- Keeps chips, coolant and hands away from a servomotor that hangs behind an opening in a machine's front wall.
- Depths run rearward from the wall's front face, heights from the base plate's top, widths from the centre line, in mm.
- The wall is 40 thick. Its opening reaches 373 to each side and 260 up, with upper corners of radius 15. The shield goes in through it.
- In front of the shield, two levelling nuts must stay in reach: 62.5 deep, 265 out, 64 over the corners. So must a drain plug, 85 deep.
- Behind it, the motor's mounting plate begins at 139.5 deep.
- Two oil chamber walls hang down to 235 high, from 240 to 265 out. Weld beads take up to 10 more on their inner sides. Between these walls the chamber's floor lies 260 high; outside them the space behind the front wall is open above.
- Four M6 threads in the base plate hold the shield: 120 deep, 110 and 330 out on each side.
- Splashes and falling chips, no other load.
- 12 a year.

A screen is needed between the parts a fitter must reach and a motor that must stay dry. I fold it from one piece of 1.5 mm DC01, laser-cut and painted.

Its face stands 135 mm deep, 4.5 mm in front of the motor plate. That leaves the most room for a spanner on the nuts and for draining oil. Two wings run 95 mm forward to the plane of the wall's rear face.

It is 716 mm wide and 258 mm high, so its upper corners pass the rounded ones of the opening. The price is a 15 mm gap beside each wing: a hand cannot pass it, but how much splash gets by must be tested.

Two notches in the top edge go round the hanging walls, with 2 mm below and outside them and 10 mm for the beads inside.

Outside the hanging walls the housing leaves the top open: with a plain edge, a gap about 91 mm wide and 93 mm deep on each side would let a hand, chips and coolant over to the motor. So each outer end of that edge has a flap, folded 95 mm forward like the wings, from 267 to 354 mm out. It leaves a slit of 2 mm under the opening's upper edge, which the shield needs to go in. The wings end 4 mm short of the top to clear the flap's bend, as they do at the foot.

A 26 mm foot, folded forward, has four 7 mm holes for M6 screws. Turned that way, the screws can be reached through the opening, and the foot ends 15 mm behind the nuts.

The part in CadQuery (millimetres):

```python
"""Motor shield.

x runs across from the centre line, y up from the base plate's top, z forward from the shield's back, which stands 135 deep.
BASE_TOP, ARCH_TOP and INNER_FOOT are heights from a level 65 below the base plate's top; SHIELD_X and the first figure of each bolt are depths, counted negative.
"""

import cadquery as cq

BASE_TOP = 65
END_T = 40
ARCH_HALF, ARCH_TOP, ARCH_R = 373, 325, 15
SUMP_HALF = 240
INNER_T = 25
INNER_FOOT = 300
INNER_Y = SUMP_HALF + INNER_T
SHIELD_X, SHIELD_FOOT, SHIELD_GAP, BEAD_ROOM = -135, 26, 2, 10
SHIELD_BOLTS = [(SHIELD_X + 15, y) for y in (-330, -110, 110, 330)]
SHEET = 1.5
RELIEF = 2 * SHEET + 1
SHEET_HOLE = {5: 6, 6: 7}  # clearance holes for M5 and M6 screws

SHIELD_HALF, SHIELD_H = ARCH_HALF - ARCH_R, ARCH_TOP - BASE_TOP - SHIELD_GAP
SHIELD_DEPTH = -SHIELD_X - END_T
STANDING = (True, False, False)

# the sheet with its two side flanges
channel = (
    cq.Workplane("XY", origin=(0, RELIEF, 0))
    .box(2 * SHIELD_HALF, SHIELD_H - 2 * RELIEF, SHIELD_DEPTH, centered=STANDING)
    .edges("|Y and <Z")
    .fillet(2 * SHEET)
)
channel_inside = (
    cq.Workplane("XY", origin=(0, RELIEF, SHEET))
    .box(2 * (SHIELD_HALF - SHEET), SHIELD_H - RELIEF, SHIELD_DEPTH, centered=STANDING)
    .edges("|Y and <Z")
    .fillet(SHEET)
)

# the sheet with its foot
foot = (
    cq.Workplane("XY")
    .box(2 * (SHIELD_HALF - RELIEF), SHIELD_H, SHIELD_FOOT, centered=STANDING)
    .edges("|X and <Y and <Z")
    .fillet(2 * SHEET)
)
foot_inside = (
    cq.Workplane("XY", origin=(0, SHEET, SHEET))
    .box(2 * (SHIELD_HALF - RELIEF), SHIELD_H, SHIELD_FOOT, centered=STANDING)
    .edges("|X and <Y and <Z")
    .fillet(SHEET)
)

piece = channel.cut(channel_inside).union(foot.cut(foot_inside))

# round the inner walls
notch_start, notch_end = SUMP_HALF - BEAD_ROOM, INNER_Y + SHIELD_GAP
notch_foot = INNER_FOOT - BASE_TOP - SHIELD_GAP
notches = (
    cq.Workplane("XY")
    .pushPoints([(side * (notch_start + notch_end) / 2, (notch_foot + SHIELD_H) / 2) for side in (-1, 1)])
    .rect(notch_end - notch_start, SHIELD_H - notch_foot)
    .extrude(SHEET)
)

# the flaps outside the inner walls; with their bends they replace the sheet's top edge there
flap_width = SHIELD_HALF - RELIEF - notch_end
flap_places = [(side * (notch_end + flap_width / 2), 0) for side in (-1, 1)]
flap_room = (
    cq.Workplane("XY", origin=(0, SHIELD_H - RELIEF, 0))
    .pushPoints(flap_places)
    .box(flap_width, RELIEF, SHIELD_DEPTH, centered=STANDING)
)
flaps = flap_room.edges("|X and >Y and <Z").fillet(2 * SHEET)
flaps_inside = (
    cq.Workplane("XY", origin=(0, SHIELD_H - RELIEF, SHEET))
    .pushPoints(flap_places)
    .box(flap_width, RELIEF - SHEET, SHIELD_DEPTH, centered=STANDING)
    .edges("|X and >Y and <Z")
    .fillet(SHEET)
)

bolt_holes = (
    cq.Workplane("XZ")
    .pushPoints([(y, x - SHIELD_X) for x, y in SHIELD_BOLTS])
    .circle(SHEET_HOLE[6] / 2)
    .extrude(-SHEET)
)

result = piece.cut(notches).cut(flap_room).union(flaps.cut(flaps_inside)).cut(bolt_holes)
```
